A transformer's doors are locked by rods that a quarter turn drives into the frame. This one goes up. Heights are from its 8 mm driving pin (7.95 mm across its shoulder), which rises 36 mm to lock.

- Drawn: the leaf's top edge is at 1065 mm and the frame's underside at 1068 mm. The rod must stay in its guide slot in that edge, 20.6 x 4.6 mm, yet clear the frame.
- Locked: it enters a 25 mm hole in the frame's tube, whose far wall is at 1070 mm.
- Locked, an 8 mm key bolt must pin it, 27 mm above the pin.
- Drawn, a safety pawl must be able to hold it. The pawl is 4 mm thick and stands 20 mm to the hinge side of the rod's middle; its mouth is 14 mm high, centred at 999 mm.
- The lock can push with 3 N m / 18 mm = 167 N.
- Wind suction of 1 kPa loads the tip with 0.97 kN, square to the door.
- Outdoors; 120 a year.

Only 3 mm lies between the leaf's edge and the frame, so the length is set closely: the tip is 1065 mm above the pin. Drawn, it ends level with the leaf's edge, still in the slot, and 3 mm below the frame. Locked, it reaches 33 mm into the tube. Its corners are cut off by 2 mm to find the hole.

The rod is a 20 x 4 mm strip, laser-cut from S235 sheet and zinc plated. Wind bends it between the leaf's edge and the tube's wall, about 5 mm apart: 970 x 5 / (20 x 4² / 6) = 91 MPa.

A 10 mm hole gives the 8 mm key bolt 1 mm all round, so it still enters if the lock stops slightly short.

The driving pin's hole is 8.2 mm, 0.25 mm wider than the pin, on which the rod must turn. Laser cutting can miss by 0.1 mm and the zinc narrows the hole further, so an 8 mm hole, only 0.05 mm wider than the pin, could jam on it.

The pawl takes a lug, cut in one piece with the rod. It is 10 mm high, with 2 mm of play above and below, and reaches 25 mm from the rod's middle, right across the pawl. The lock's push bends it by 167 x 10 / (4 x 10² / 6) = 25 MPa.

The play above the lug is why the tip stands no higher. If the lock is turned while the door is open, the rod rises 2 mm before the pawl stops it. Its tip is then at 1065 + 2 = 1067 mm, and clears the frame by 1 mm as the door shuts. A tip that stood 2 mm proud of the leaf would rise to 1069 mm, 1 mm above the frame's underside, and catch the frame.

The part in FreeCAD (millimetres):

```python
"""Side head rod."""

import FreeCAD as App
import Part
from FreeCAD import Vector

PIVOT_HOLE = 8.2  # turns on the driving pin's 7.95 mm shoulder
WALL_TOP = 2190
TUBE = 40
LINTEL_Z = WALL_TOP - TUBE
LEAF_GAP = 3
LOCK_Z = 1100
CAM_PIN = 18
ROD_W = 20
ROD_T = 4
ROD_TIP = 2
SIDE_ROD = LINTEL_Z - LEAF_GAP - LOCK_Z + CAM_PIN  # drawn, its tip is level with the leaf's edge
KEY_LOCK_Z = 45
KEY_BOLT_HOLE = 10
ROD_LUG = (25, 10)
ROD_PAWL_MOUTH = 55
ROD_PAWL_NOSE = 108
ROD_PAWL_ZS = (300, LINTEL_Z - 16 - ROD_PAWL_NOSE)


def drill(shape, d, z=0):
    """Cuts a hole along y through the rod, at height z on its centre line."""
    return shape.cut(Part.makeCylinder(d / 2, 2 * ROD_T, Vector(0, -ROD_T, z), Vector(0, 1, 0)))


length = SIDE_ROD
keyed = True
pawl_z = ROD_PAWL_ZS[1]

half = ROD_W / 2
y0 = -ROD_T / 2
sides = Part.makePolygon([
    Vector(-half, y0, 0),
    Vector(-half, y0, length - ROD_TIP),
    Vector(ROD_TIP - half, y0, length),
    Vector(half - ROD_TIP, y0, length),
    Vector(half, y0, length - ROD_TIP),
    Vector(half, y0, 0),
])
round_end = Part.Arc(Vector(half, y0, 0), Vector(0, y0, -half), Vector(-half, y0, 0)).toShape()
part = Part.Face(Part.Wire(sides.Edges + [round_end])).extrude(Vector(0, ROD_T, 0))

part = drill(part, PIVOT_HOLE)
if keyed:
    part = drill(part, KEY_BOLT_HOLE, KEY_LOCK_Z - CAM_PIN)
if pawl_z:
    (reach, high), z = ROD_LUG, abs(pawl_z + ROD_PAWL_MOUTH - LOCK_Z) + CAM_PIN
    lug = Part.makeBox(reach, ROD_T, high, Vector(0 if keyed else -reach, y0, z - high / 2))
    part = part.fuse(lug).removeSplitter()

result = part
Part.show(result)
```
